We need the foot of a 20 kg robot arm, 500 a year. Datum: floor and turning axis, x forward.

- Floor: four M16 on a 335 mm square, two 12 mm dowels at x 135, y ±170.
- Slewing reducer: face at z 135, 176 mm pilot, eight M12 on a 132 mm circle, fitted from below. The turret turns above z 205, but its stop dog sweeps radii 168 to 197 down to z 173. The reducer's case, 250 mm across, hangs below the turret and turns with it.
- Cable tube: 55 mm, on the axis, three M5 on a 74 mm circle at z 118.
- Connector panel: x −326, six M5 at y ±101, z 31, 92 and 153.
- Bottom plate: 344 mm across, four M5 on a 330 mm circle.
- End stop: a slider with an 18 × 70 mm bar, centred at x −245, travels crosswise. Its 30 mm buffers strike at x −214, z 179, y ±88, with 40 kN.

The reducer passes down 2,200 N m of torque and 2,450 N m of tilt, twice that tilt in emergency stops. Coolant runs down the turret. The plinth is 450 mm wide.

The brief wants a stiff foot with a cable room inside, so this is a hollow grey iron sand casting, poured upright on one core, with walls of 9 to 10 mm.

The deck is 17 mm thick under the reducer. Four ribs at 45° lead the tilt from the drum to the floor bolts: 4,900 N m over 335 mm puts about 7.3 kN on each of two bolts. With the arm over a corner, the lever is the 474 mm diagonal and one bolt takes about 10.3 kN, still far below the 90 kN that an M16 of grade 8.8 bears. There is 24 mm of iron under each washer, and the underside is relieved by 4 mm so that the foot stands on its four corners.

The stop's ears are 24 mm thick. The buffer pushes 20 mm above their root, so 40 kN over a 55 mm width gives roughly 150 MPa in bending. That calls for an iron of at least grade 250.

The deck lies in a well with two 8 mm drains to the outside, so coolant stands no more than about 2.5 mm deep round the reducer. The reducer's O-ring lies inside its eight screws, though, so coolant could creep under the reducer and down the screw holes into the cable room. The face outside the O-ring is therefore bedded on anaerobic liquid gasket, which leaves metal on metal and is renewed whenever the reducer comes off. The slider's groove would hold coolant 15 mm deep round the steel slider, so a 6 mm hole leads from each end out through the side, at x −245, z 146.5. It dips 0.5 mm under the groove's floor, so that none stays behind. Four holes in the deck hold the casting on its fixture and are tapped for plugs afterwards.

The M10 vent in the side sits at x −203, z 110, where it goes through the 9 mm wall into the cable room. Level with the box's upper part, at z 137, it would end in the solid iron under the stop, which reaches down to z 128.

The model, in build123d:

```python
"""Base."""

import math
from functools import cache
from typing import NamedTuple
from build123d import *

def ring(circle, count, first=0.0, about=(0, 0)):
    """Points evenly spaced on a bolt circle."""
    turns = [math.radians(first + 360 * k / count) for k in range(count)]
    return tuple((about[0] + circle / 2 * math.cos(t), about[1] + circle / 2 * math.sin(t)) for t in turns)


def grid(us, vs):
    return tuple((u, v) for u in us for v in vs)


def polar(radius, angle):
    return radius * math.cos(math.radians(angle)), radius * math.sin(math.radians(angle))


CENTRE = ((0, 0),)
ZERO_D = 6                       # an H7 hole in the rim and one in the turret line up at the zero of J1, the turning axis, for a pin
DRAFT, STOCK = 1.2, 3            # sand castings: draft and machining stock
LEAD_IN = 0.5
CORD, GLAND_DEEP, GLAND_WIDE = 2.5, 2, 3.3    # O-rings under flanges: squeezed 20%, the gland 74% full
PITCH = {3: 0.5, 4: 0.7, 5: 0.8, 6: 1, 8: 1.25, 10: 1.5, 12: 1.75, 16: 1.5}      # the M16 entry is a fine thread, not used here
CLEAR = {3: 3.4, 4: 4.5, 5: 5.5, 6: 6.6, 8: 9, 10: 11, 12: 13.5}


class Reducer(NamedTuple):
    """Reducer unit: the case flange bears at z = 0, the output face lies at z = out. stage: diameter and length of a spur stage that stands out behind the case."""
    flange: float
    thick: float
    pilot: float
    rear: float
    body: float
    carrier: float
    out: float
    input: float
    case_bolt: int
    case_points: tuple
    out_bolt: int
    out_points: tuple
    stage: tuple = ()


J1_UNIT = Reducer(250, 22, 200, 10, 200, 176, 70, 72, 10, ring(226, 10), 12, ring(132, 8, 22.5))
PLATE_HALF, PLATE_T, LOBE_AT, LOBE_R = 185, 26, 146, 49
FLOOR_HOLES, FLOOR_DOWELS = grid((-167.5, 167.5), (-167.5, 167.5)), ((135, 170), (135, -170))    # M16 on a 335 square
FLOOR_SEAT, FOOT_FROM, FOOT_HIGH = 34, 112, 4                  # seats for ISO 7089 M16 washers; the plate stands on its four corners
DRUM = ((166.5, 140), (158.5, 168), (150.5, 202))      # radius and top of each step
RIB_T, RIB_FOOT, RIB_HEAD, RIB_TOP = 25, 203, 187, 133
BOX_BACK, BOX_FRONT, BOX_HALF, BOX_BOTTOM, BOX_TOP, BOX_NECK = -326, -180, 116, 15, 168, 136
BOX_PLUG = ((-203, 110),)                                      # the vent, below the solid iron under the stop
BASE_WALL, DECK_UNDER, DECK_TOP, WELL_R = 9, 118, 139, 139
WINDOW_HALF, WINDOW_LOW, WINDOW_HIGH = 92, 40, 144             # behind the connector plate
PLATE_SCREWS = grid((-101, 101), (31, 92, 153))
BOTTOM_D = 346
BOTTOM_DEEP = 7
BOTTOM_SCREWS = ring(330, 4, 45)
BASE_EARTH = (-66, 0)
CARRIER_RING, J1_GREASE_WAY = 108, polar(49.5, 225)            # O-ring under the J1 carrier, and the grease outlet inside it
DECK_CLAMPS, CLAMP_HOLE = ring(250, 4, 45), 8.5                # for the fixture's screws, plugged afterwards
WELL_DRAINS, WELL_DRAIN_Z = (67.5, 112.5), 145.5               # bearings of the holes that drain the reducer's well to the outside
CELL_STOPS, CELL_STOP_Z = range(60, 136, 15), 154              # bearings of the M12 holes; a cell's own stop block takes two, carries a J1 buffer and narrows J1's range
TUBE_D = 55
TUBE_SCREWS = ring(74, 3, 90)
J1_ZERO = (polar(144.5, 135),)
CUP_L = 48
SLIDER_TRAVEL, SLIDER_TIP, SLIDER_HALF, SLIDER_BAR = 30, -162, 10, (-254, -236, 35)      # bar: from, to, half length
STOP_BLOCK, STOP_TOP, STOP_FLOOR, STOP_GROOVE, STOP_UNDER = (-267, -181, 112), 198, 159, 144, 128      # block: from, to, half width
STOP_EAR = SLIDER_HALF + CUP_L + SLIDER_TRAVEL
GROOVE_DRAIN = ((sum(SLIDER_BAR[:2]) / 2, STOP_GROOVE + 2.5),)      # a 6 mm hole at each end of the slider's groove, which dips just under its floor
STOP_COVER_SCREWS = grid((-222,), (-100, 100))
TURRET_Z = 205
J1_OUT = TURRET_Z - J1_UNIT.out


def plane(side, level=0.0):
    """The sketch plane at that coordinate, square to the axis of side. Its axes are (x, y), (x, z) or (y, z)."""
    return {"Z": Plane.XY.offset(level), "Y": Plane.XZ.offset(-level), "X": Plane.YZ.offset(level)}[side[1]]


def way(side):
    return Vector(*[float(side[0] + "1") * (axis == side[1]) for axis in "XYZ"])


def spot(side, level, point):
    return plane(side, level).from_local_coords(tuple(point))


def outline(points, side="+Z", level=0.0):
    """A closed sketch through corners (u, v) or (u, v, radius)."""
    corners = []
    for before, here, after in zip(points[-1:] + points[:-1], points, points[1:] + points[:1]):
        p = Vector(*here[:2])
        a, b = (Vector(*before[:2]) - p).normalized(), (Vector(*after[:2]) - p).normalized()
        radius, half = here[2] if len(here) > 2 else 0, math.radians(a.get_angle(b)) / 2
        run = radius / math.tan(half)
        corners.append((p + a * run, p + (a + b).normalized() * (radius / math.sin(half) - radius), p + b * run) if radius else (p, p, p))
    edges = []
    for (start, middle, end), following in zip(corners, corners[1:] + corners[:1]):
        if (end - start).length > 1e-6:
            edges.append(Edge.make_three_point_arc(start, middle, end))
        if (following[0] - end).length > 1e-6:
            edges.append(Edge.make_line(end, following[0]))
    return plane(side, level) * Face(Wire(edges))


def box(u0, u1, v0, v1, radius=0):
    return [(u0, v0, radius), (u1, v0, radius), (u1, v1, radius), (u0, v1, radius)]


def oblong(width, height, radius=0, at=(0, 0)):
    return box(at[0] - width / 2, at[0] + width / 2, at[1] - height / 2, at[1] + height / 2, radius)


def prism(points, side, start, end, draft=0.0):
    """An outline extruded from one coordinate to another; it narrows by draft on its way."""
    face, run = outline(points, side, start), way("+" + side[1]) * (end - start)
    if not draft:
        return Solid.extrude(face, run)
    return Solid.extrude_taper(face if face.normal_at().dot(run) > 0 else -face, run, draft)


def spun(points, side="+Z", at=(0, 0)):
    """A section of (radius, coordinate) corners revolved about that axis."""
    solid = Solid.revolve(outline(points, "+Y"), 360, Axis.Z)
    return Plane(spot(side, 0, at), x_dir=(0, 1, 0) if side[1] == "X" else (1, 0, 0), z_dir=way("+" + side[1])) * solid


class Cut(NamedTuple):
    """A machined feature, entered from side at level. kind: face and slot (size: width, height, radius),
    seat, fit (a finished seat with a lead-in), lead-in, drill, ream, tap, sink (size: diameter). turn: degrees about z, for a hole that lies aslant; point: the drill's angle."""
    name: str
    kind: str
    side: str
    level: float
    depth: float
    size: object
    points: tuple = CENTRE
    turn: float = 0
    point: float = 140

    def tools(self):
        if self.kind in ("face", "slot"):
            floor = self.level - self.depth * sum(way(self.side))
            return [prism(oblong(*self.size, at=p), self.side, self.level, floor) for p in self.points]
        r, deep = self.size / 2, -self.depth
        tip = 1 / math.tan(math.radians(self.point / 2))
        if self.kind == "tap":
            core, drilled = r - PITCH[self.size] / 2, deep - 3 * PITCH[self.size]
            line = [(r, 0), (r, deep), (core, deep), (core, drilled), (0, drilled - core * tip)]
        elif self.kind == "ream":
            line = [(r, 0), (r, deep), (r - 0.1, deep), (r - 0.1, deep - 1), (0, deep - 1 - (r - 0.1) * tip)]
        else:
            line = {"seat": [(r, 0), (r, deep), (0, deep)], "drill": [(r, 0), (r, deep), (0, deep - r * tip)], "sink": [(r, 0), (0, -r)],
                    "fit": [(r + LEAD_IN, 0), (r, -LEAD_IN), (r, deep), (0, deep)], "lead-in": [(r + LEAD_IN, 0), (r - LEAD_IN, -2 * LEAD_IN), (0, -2 * LEAD_IN)]}[self.kind]
        tool = spun([(0, 0)] + line)
        return [place * tool for place in self.places()]

    def places(self):
        return [Rot(0, 0, self.turn) * Plane(spot(self.side, self.level, p), z_dir=way(self.side)).location for p in self.points]


def machine(cuts):
    """Takes the machined features out of the piece that is being built."""
    add([tool for cut in cuts for tool in cut.tools()], mode=Mode.SUBTRACT)


def gland(name, side, level, d, points=CENTRE, cord=CORD):
    """The step for an O-ring round a spigot of that diameter."""
    return Cut(name, "seat", side, level, GLAND_DEEP * cord / CORD, round(d + 2 * GLAND_WIDE * cord / CORD, 1), points)


def port(name, side, level, wall, thread, points, turn=0):
    """A grease way through a wall, tapped at its mouth for a plug."""
    return [Cut(name + " way", "drill", side, level, wall, thread - PITCH[thread], points, turn), Cut(name + " plug", "tap", side, level, 1.5 * thread + 2, thread, points, turn)]


def zero_hole(axis, side, level, depth, points):
    return Cut(axis + " zero hole", "ream", side, level, depth, ZERO_D, points)


def soften(edges_of, radius, solid):
    """The solid with the chosen edges rounded."""
    return solid.fillet(radius, edges_of(solid.edges()))


def rims(axis):
    """Chooses the edges at both ends of an axis."""
    return lambda edges: edges.group_by(axis)[0] + edges.group_by(axis)[-1]


def rim(axis, end):
    """Chooses the edges at the low (0) or high (-1) end of an axis."""
    return lambda edges: edges.group_by(axis)[end]


@cache
def base_skin():
    lobe = LOBE_AT + LOBE_R
    side = [(lobe, -lobe, LOBE_R), (lobe, -LOBE_AT + 22, 80), (PLATE_HALF, -LOBE_AT + 76, 120), (PLATE_HALF, LOBE_AT - 76, 120), (lobe, LOBE_AT - 22, 80)]
    plate = [(u * c - v * s, u * s + v * c, r) for c, s in ((1, 0), (0, 1), (-1, 0), (0, -1)) for u, v, r in side]
    (r1, z1), (r2, z2), (r3, z3) = DRUM
    with BuildPart() as skin:
        add(prism(plate, "+Z", BOX_BOTTOM, -STOCK, DRAFT))
        add(soften(rim(Axis.Z, -1), 4, prism(plate, "+Z", BOX_BOTTOM, PLATE_T, DRAFT)))
        add(spun([(0, 20), (r1 + 6, 20), (r1 + 6, PLATE_T), (r1, PLATE_T, 5), (r1 - 2.5, z1, 2), (r2, z1, 2), (r2 - 0.7, z2, 2), (r3, z2, 3), (r3 - 0.8, z3 + STOCK), (0, z3 + STOCK)]))
        rib = Solid.make_loft([outline(box(r1 - 12, reach, -half, half, 5), "+Z", z).outer_wire()
                               for z, reach, half in ((PLATE_T - 2, RIB_FOOT, RIB_T / 2 + 1), (RIB_TOP, RIB_HEAD, RIB_T / 2 - 1.5))], ruled=True)
        add([rib.rotate(Axis.Z, 45 + 90 * k) for k in range(4)])
        add(soften(rim(Axis.Z, -1), 3, prism(box(BOX_BACK - STOCK - 2.8, BOX_FRONT + 3, -BOX_HALF, BOX_HALF, 8), "+Z", BOX_BOTTOM, BOX_TOP, DRAFT)))
        back, front, half = STOP_BLOCK
        add(prism(box(back, front, -half, half, 6), "+Z", BOX_TOP - 3, STOP_TOP + STOCK, DRAFT)
            - prism(box(SLIDER_BAR[0] + STOCK, front + 20, STOCK - STOP_EAR, STOP_EAR - STOCK, 10), "+Z", STOP_TOP + STOCK + 1, BOX_TOP - 4, DRAFT))
        add([prism(oblong(*size), "+Z", -STOCK - 1, FOOT_HIGH, 20) for size in ((440, 2 * FOOT_FROM + 5), (2 * FOOT_FROM + 5, 440))], mode=Mode.SUBTRACT)
        add(prism(box(BOX_FRONT - 20, -90, -BOX_HALF, BOX_HALF), "+Z", BOX_BOTTOM, BOX_NECK, DRAFT))
        add(spun([(0, DECK_TOP + STOCK - 1), (WELL_R - 2, DECK_TOP + STOCK - 1, 6), (WELL_R + 0.5, z3 + 10), (0, z3 + 10)]), mode=Mode.SUBTRACT)
    return skin.part


@cache
def base_room():
    """The hollow under the deck and in the connector box."""
    inner, half = DRUM[0][0] - BASE_WALL - 1, BOX_HALF - BASE_WALL
    with BuildPart() as room:
        add(spun([(0, -STOCK - 1), (inner, -STOCK - 1), (inner - 2.5, DECK_UNDER - 2, 10), (0, DECK_UNDER - 2)]))
        add(soften(rims(Axis.Z), 5, prism(box(BOX_BACK + 14, BOX_FRONT - BASE_WALL, -half, half, 8), "+Z", BOX_BOTTOM + BASE_WALL, BOX_TOP - BASE_WALL, DRAFT)))
        add(prism(box(-half + 3, half - 3, BOX_BOTTOM + BASE_WALL + 1, BOX_NECK - BASE_WALL, 5), "+X", BOX_FRONT - 30, -166))
        add(prism(box(-80, 80, BOX_BOTTOM + BASE_WALL + 2, DECK_UNDER - 14, 12), "+X", BOX_FRONT, -100))
        add(prism(box(-WINDOW_HALF, WINDOW_HALF, WINDOW_LOW, WINDOW_HIGH, 8), "+X", BOX_BACK - 10, BOX_BACK + 20))
        add(prism(box(STOP_BLOCK[0], BOX_FRONT - 2, -half - 4, half + 4), "+Z", BOX_TOP, STOP_UNDER, 2), mode=Mode.SUBTRACT)
    return room.part


BASE_CUTS = [
    Cut("Clamping holes", "drill", "+Z", DECK_TOP + STOCK, DECK_TOP + STOCK - DECK_UNDER + 4, CLAMP_HOLE, DECK_CLAMPS),
    Cut("Deck plugs", "tap", "+Z", DECK_TOP + STOCK, 16, 10, DECK_CLAMPS),
    *(Cut("Well drains", "drill", "+X", DRUM[1][0], 26, 8, ((0, WELL_DRAIN_Z),), turn) for turn in WELL_DRAINS),
    *(Cut("Cell stop screws", "tap", "+X", DRUM[1][0], 25, 12, ((0, CELL_STOP_Z),), turn) for turn in CELL_STOPS),
    Cut("Sole", "face", "-Z", -STOCK, STOCK, (400, 400)),
    Cut("Bottom plate rebate", "seat", "-Z", 0, BOTTOM_DEEP, BOTTOM_D),
    Cut("Deck underside", "seat", "-Z", DECK_UNDER - 3, 3, 160),
    Cut("Bottom plate screws", "tap", "-Z", BOTTOM_DEEP, 10, 5, BOTTOM_SCREWS),
    Cut("Centre tube screws", "tap", "-Z", DECK_UNDER, 9, 5, TUBE_SCREWS),
    gland("Centre tube gland", "-Z", DECK_UNDER, TUBE_D),
    Cut("Earth screw", "tap", "-Z", DECK_UNDER, 9, 5, (BASE_EARTH,)),
    *port("J1 grease", "-Z", DECK_UNDER, J1_OUT - DECK_UNDER, 6, (J1_GREASE_WAY,)),
    Cut("Floor dowels", "ream", "-Z", 0, 16, 12, FLOOR_DOWELS),
    Cut("Rim", "face", "+Z", DRUM[2][1] + STOCK, STOCK, (310, 310)),
    zero_hole("J1", "+Z", DRUM[2][1], 10, J1_ZERO),
    Cut("Stop cover seat", "slot", "+Z", STOP_TOP + STOCK, STOCK, (STOP_BLOCK[1] - STOP_BLOCK[0] + 8, 2 * STOP_BLOCK[2] + 8, 11), ((sum(STOP_BLOCK[:2]) / 2, 0),)),
    Cut("Buffer pocket", "slot", "+Z", STOP_TOP, STOP_TOP - STOP_FLOOR, (SLIDER_TIP - SLIDER_BAR[0], 2 * STOP_EAR, 8.5), (((SLIDER_TIP + SLIDER_BAR[0]) / 2, 0),)),
    Cut("Slider groove", "slot", "+Z", STOP_TOP, STOP_TOP - STOP_GROOVE, (SLIDER_BAR[1] - SLIDER_BAR[0], 2 * STOP_BLOCK[2] - 18, 8.5), ((sum(SLIDER_BAR[:2]) / 2, 0),)),
    *(Cut("Groove drain", "drill", side, level, 14, 6, GROOVE_DRAIN) for side, level in (("+Y", BOX_HALF), ("-Y", -BOX_HALF))),
    Cut("Stop cover screws", "tap", "+Z", STOP_TOP, 12, 4, STOP_COVER_SCREWS),
    Cut("Deck", "seat", "+Z", DECK_TOP + STOCK, STOCK, 230),
    Cut("J1 carrier pilot", "fit", "+Z", DECK_TOP, DECK_TOP - J1_OUT, J1_UNIT.carrier),
    Cut("Carrier gland", "seat", "+Z", J1_OUT, GLAND_DEEP, CARRIER_RING + 2 * CORD),      # outside the O-ring the face is bedded on liquid gasket, against coolant
    Cut("Centre tube bore", "fit", "+Z", J1_OUT - GLAND_DEEP, J1_OUT - GLAND_DEEP - DECK_UNDER, TUBE_D),
    Cut("J1 carrier screws", "drill", "+Z", J1_OUT, 20, CLEAR[12], J1_UNIT.out_points),
    Cut("Floor bolt seats", "seat", "+Z", PLATE_T + 1, 3, FLOOR_SEAT, FLOOR_HOLES),
    Cut("Floor bolts", "drill", "-Z", 0, PLATE_T + 1, 18, FLOOR_HOLES),
    Cut("Connector face", "face", "-X", BOX_BACK - 7, 7, (2 * BOX_HALF + 6, 170), ((0, 92),)),
    Cut("Connector plate screws", "tap", "-X", BOX_BACK, 9, 5, PLATE_SCREWS),
    Cut("Vent", "tap", "-Y", -BOX_HALF, 16, 10, BOX_PLUG),
]

with BuildPart() as base:
    add(base_skin())
    add(base_room(), mode=Mode.SUBTRACT)
    machine(BASE_CUTS)

result = base.part
```
